- Closes the top of a magnet bar against dust, carries the upper bearings of five geared rotors and is the base for a ratchet.
- Datum: middle rotor's axis, on the steel housing's top face. The housing is 71 mm wide; end blocks stand 296 mm apart.
- Gears at 57 mm pitch: 30 mm tip radius, tops 11 mm up, 0.6 mm of float wanted below 1 mm bush flanges.
- Bushes pressed in: 14 mm outside at the four outer rotors, 24 mm in the middle.
- Housing: M8 at (±85.5, ±25), 6 mm dowels at (-28.5, 27) and (139, 27).
- Ratchet: M6 at (31.5, 9.5) and (-20, -25), 6 mm stop pins at (±21, 8), a 12 x 10 mm bush at (28.5, 25.5).
- A stop pin takes 1.8 kN, half of it here.
- It is bedded in sealant and must come off for service.
- 400 a year.

The cap lies across both poles of the housing, so steel would short them; 6061-T6 doesn't. Milling suits 400 a year, and it cuts bush seats and dowel holes in one set-up, so the rotor axes stay true to the housing.

Gear tops at 11 mm, 0.6 mm of float and a 1 mm flange put the roof 12.6 mm up. Pockets of 31 mm radius clear the gears and leave 4.5 mm side walls. At 22 mm overall, 9.4 mm of roof remains for bush seats, M6 threads and stop pins. A pin's 0.9 kN gives 900 / (6 x 9.4) = 16 MPa there.

One M6 thread would break out half through a pocket wall, so a round relief clears its mouth. The length is 295.4 mm, which lets the cap lift out between the end blocks. Two shallow slots in the lower edge take a blade to break the sealant. One dowel has a hole, the other a slot. The outside is coated yellow with the seats masked.

The model, in FreeCAD:

```python
"""Cap."""

import FreeCAD as App
import Part
from FreeCAD import Vector

LEAD_IN, EDGE_BREAK = 0.5, 0.3  # at bores, seats and shaft ends; on bushes, rings and edges that a hand meets
GAP = 0.3  # between faces that must not bear on each other
PIN_PRESS, PIN_SLIP = 0.02, 0.02  # holes that grip a pin take the undersize dowel reamer, those that lift off one the oversize
REAM_STOCK, REAM_ROOM = 0.2, 1  # a reamed hole is drilled so much smaller and deeper
COUNTERBORE = {6: (6.6, 11, 6.5), 8: (9, 14, 8.5)}  # hole, recess and its depth for ISO 4762 heads
DOWEL_D = 6
DOWEL_DEPTH = 9
DOWEL_SLOT_L = 7.5  # the first dowel sits in a hole and the second in a slot this long, so their distance may scatter or grow
BAR_L = 296
BAR_W = 71
SHOE_T, HOUSING_H, CAP_T = 12, 47, 22
CAP_L = BAR_L - 2 * GAP  # lifts out between the end blocks
CAP_Z = SHOE_T + HOUSING_H
MODULE = 1.5
TEETH = 38
GEAR_T = 9
CELL_PITCH = MODULE * TEETH
CELLS = [k * CELL_PITCH for k in range(-2, 3)]
OUTER_CELLS = [x for x in CELLS if x]
MAGNET_H = 20
CLOSURE_T = 1.5
SLIP_T = 0.5
FIXED_Z = SHOE_T + CLOSURE_T
ROTOR_Z = FIXED_Z + MAGNET_H + SLIP_T
CAP_SCREWS = [(s * 1.5 * CELL_PITCH, y) for y in (25, -25) for s in (-1, 1)]
CAP_DOWELS = [(x, 27) for x in (-CELL_PITCH / 2, 139)]
PRY_SLOTS, PRY_L, PRY_W, PRY_H = [(x, BAR_W / 2) for x, _ in CAP_SCREWS[:2]], 16, 6, 2  # for a blade, to lift the cap
CARRIER_T = 7
CARRIER_Z = ROTOR_Z + MAGNET_H
GEAR_Z = CARRIER_Z + CARRIER_T
GEAR_BORE = 20
ROTOR_BUSH, SHAFT_BUSH = (12, 14, 7, 20, 1), (GEAR_BORE, 24, 10, 28, 1)
BUSH_SEAT = 7
BUSH_BEND = 1
ROTOR_FLOAT = 0.6  # over each stack of magnets, carrier and gear
GEAR_ROOM_R, RELIEF_R = 31, 6.5
ROOF_Z = GEAR_Z + GEAR_T + ROTOR_FLOAT + ROTOR_BUSH[4]
GEAR_ROOM_H = round(ROOF_Z - CAP_Z, 1)
CAP_EDGE_R = 1
LUG_W = 10
STOP_D = 6
STOP_PINS = [(x, (LUG_W + STOP_D) / 2) for x in (21, -21)]  # off and full
PAWL_AT = (28.5, 25.5)
PAWL_BUSH_D, PAWL_BUSH_L = 12, 10  # ISO 2795, flush in the cap's top
COVER_SCREWS = [(31.5, 9.5), (-20, -25)]
UP, DOWN = Vector(0, 0, 1), Vector(0, 0, -1)


def seat(at, into, d, depth=CAP_T, lead=LEAD_IN):
    """A reamed or bored hole with its lead-in."""
    return [Part.makeCylinder(d / 2, depth, at, into),
            Part.makeCone(d / 2 + lead, d / 2, lead, at, into)]


def blind_seat(at, into, d, depth):
    drilled = Part.makeCylinder(round(d - REAM_STOCK, 1) / 2, depth + REAM_ROOM, at, into)
    return seat(at, into, d, depth) + [drilled]


def broken_mouth(at, d):
    return Part.makeCone(d / 2 + EDGE_BREAK, d / 2, EDGE_BREAK, at, DOWN)


def screw_recess(at, d):
    hole, recess, depth = COUNTERBORE[d]
    return [Part.makeCylinder(hole / 2, CAP_T, at, DOWN),
            Part.makeCylinder(recess / 2, depth, at, DOWN)]


def gear_room():
    room = [Part.makeCylinder(GEAR_ROOM_R, GEAR_ROOM_H, Vector(x, 0, 0)) for x in CELLS]
    relief = Part.makeCylinder(RELIEF_R, GEAR_ROOM_H, Vector(*COVER_SCREWS[1], 0))
    return room[0].multiFuse(room[1:] + [relief]).removeSplitter()


def slot(x, y, length, width, height):
    r = width / 2
    a = length / 2 - r
    edges = [
        Part.LineSegment(Vector(x - a, y - r, 0), Vector(x + a, y - r, 0)).toShape(),
        Part.Arc(Vector(x + a, y - r, 0), Vector(x + a + r, y, 0), Vector(x + a, y + r, 0)).toShape(),
        Part.LineSegment(Vector(x + a, y + r, 0), Vector(x - a, y + r, 0)).toShape(),
        Part.Arc(Vector(x - a, y + r, 0), Vector(x - a - r, y, 0), Vector(x - a, y - r, 0)).toShape(),
    ]
    return Part.Face(Part.Wire(edges)).extrude(Vector(0, 0, height))


cap = Part.makeBox(CAP_L, BAR_W, CAP_T, Vector(-CAP_L / 2, -BAR_W / 2, 0))
cap = cap.makeFillet(CAP_EDGE_R, [e for e in cap.Edges if e.CenterOfMass.z > 0.01])
cap = cap.makeChamfer(EDGE_BREAK, [e for e in cap.Edges if e.CenterOfMass.z < 0.01])
cap = cap.cut(gear_room()).removeSplitter()

holes = []
for x in OUTER_CELLS:
    holes += seat(Vector(x, 0, GEAR_ROOM_H), UP, ROTOR_BUSH[1], BUSH_SEAT, BUSH_BEND)
holes += seat(Vector(0, 0, GEAR_ROOM_H), UP, SHAFT_BUSH[1])
holes += blind_seat(Vector(*CAP_DOWELS[0], 0), UP, DOWEL_D + PIN_SLIP, DOWEL_DEPTH)
cap = cap.cut(holes).removeSplitter()

cap = cap.cut(slot(*CAP_DOWELS[1], DOWEL_SLOT_L, DOWEL_D + PIN_SLIP, DOWEL_DEPTH)).removeSplitter()
slot_at = Vector(*CAP_DOWELS[1], 0)
cap = cap.makeChamfer(LEAD_IN, [e for e in cap.Edges if e.CenterOfMass.distanceToPoint(slot_at) < DOWEL_D
                                and e.BoundBox.ZMax < 0.01])

cap = cap.cut([slot(x, y, PRY_L, PRY_W, PRY_H) for x, y in PRY_SLOTS]).removeSplitter()

holes = []
for x, y in CAP_SCREWS:
    holes += screw_recess(Vector(x, y, CAP_T), 8)
    holes.append(broken_mouth(Vector(x, y, CAP_T), COUNTERBORE[8][1]))
for x, y in COVER_SCREWS:
    holes.append(Part.makeCylinder(6 / 2, CAP_T - GEAR_ROOM_H, Vector(x, y, CAP_T), DOWN))
for x, y in STOP_PINS:
    holes += seat(Vector(x, y, CAP_T), DOWN, STOP_D - PIN_PRESS, CAP_T - GEAR_ROOM_H)
holes += blind_seat(Vector(*PAWL_AT, CAP_T), DOWN, PAWL_BUSH_D, PAWL_BUSH_L)
cap = cap.cut(holes).removeSplitter()

result = cap
Part.show(result)
```
